A navigation scanner sits in a slot at each end of a mobile robot, and this part lifts it off the slot's floor.

Datum: the floor sheet, 1.5 mm steel, right under the scanner's centre. The slot is 90 mm high. Its back wall is 78 mm behind the datum, and the cabinet's front face is 34 mm ahead. The floor can be drilled where you like and reached from below.

The scanner weighs 170 g and is 52 × 52 mm and 36 mm high. It has two M3 threads in its base, 8 mm deep and 32 mm apart across the robot. Its lead leaves 12 mm above the base and should run straight back through a hole whose centre is 44 mm above the floor.

It stands in sight, in a dusty warehouse. Quantity: 120 a year.

The lead fixes the height: 44 − 12 = 32 mm. The scanner's top then comes to 68 mm, with 22 mm left under the slot's roof.

A block would do, but the M3 screws must come from below, so I fold a hat from 1.5 mm DC01. It is open at both ends, and its 30.5 mm of inside height lets a short key reach the screw heads. For 170 g this sheet is ample.

The top is 64 mm wide and 52 mm long, as long as the scanner, and ends 8 mm behind the cabinet's front. Two 3.4 mm holes stand 32 mm apart. Feet of 16 mm on each side make it 96 mm wide, with 4.5 mm holes 84 mm apart, clear of the scanner, so nuts can be held from above.

All four bends have an inside radius of 1.5 mm. The piece is tumbled before powder coating, since paint thins on sharp edges.

The model, in FreeCAD:

```python
"""Scanner stand."""

import math
import FreeCAD as App
import Part
from FreeCAD import Vector

CLEAR = {3: 3.4, 4: 4.5, 5: 5.5, 6: 6.6, 8: 9, 10: 11, 12: 13.5, 16: 17.5}  # ISO 273 medium
SKIN = 1.5
STAND_W = 64
STAND_H = 32
STAND_FOOT = 16
STAND_L = 52


def outline(points):
    """The face inside points (x, z) or (x, z, corner radius), on the XZ plane."""
    stops = []
    for k, (x, z, *corner) in enumerate(points):
        p = Vector(x, 0, z)
        if not corner:
            stops.append((p,))
            continue
        r = corner[0]
        before, after = points[k - 1], points[(k + 1) % len(points)]
        a = (Vector(before[0], 0, before[1]) - p).normalize()
        b = (Vector(after[0], 0, after[1]) - p).normalize()
        half = a.getAngle(b) / 2
        run = r / math.tan(half)
        middle = p + (a + b).normalize() * (r / math.sin(half) - r)
        stops.append((p + a * run, middle, p + b * run))
    edges = []
    for stop, after in zip(stops, stops[1:] + stops[:1]):
        if len(stop) == 3:
            edges.append(Part.Arc(*stop).toShape())
        edges.append(Part.LineSegment(stop[-1], after[0]).toShape())
    return Part.Face(Part.Wire(edges))


def drill(shape, d, z0, z1, places):
    """The shape with round holes along z cut from it."""
    return shape.cut([Part.makeCylinder(d / 2, z1 - z0, Vector(x, y, z0)) for x, y in places])


STAND_BOLTS = [(s * (STAND_W + STAND_FOOT + 4) / 2, 0) for s in (-1, 1)]
SCANNER_BOLTS = [(s * 16, 0) for s in (-1, 1)]


def face(t):
    x, foot = STAND_W / 2 - t, STAND_W / 2 + STAND_FOOT
    return [(-foot, SKIN - t), (-x, SKIN - t, SKIN + t), (-x, STAND_H - t, 2 * SKIN - t), (x, STAND_H - t, 2 * SKIN - t), (x, SKIN - t, SKIN + t), (foot, SKIN - t)]


profile = outline(face(0) + face(SKIN)[::-1])
stand = profile.translated(Vector(0, -STAND_L / 2, 0)).extrude(Vector(0, STAND_L, 0))
stand = drill(stand, CLEAR[4], 0, SKIN, STAND_BOLTS)
stand = drill(stand, CLEAR[3], STAND_H - SKIN, STAND_H, SCANNER_BOLTS)

result = stand
Part.show(result)
```
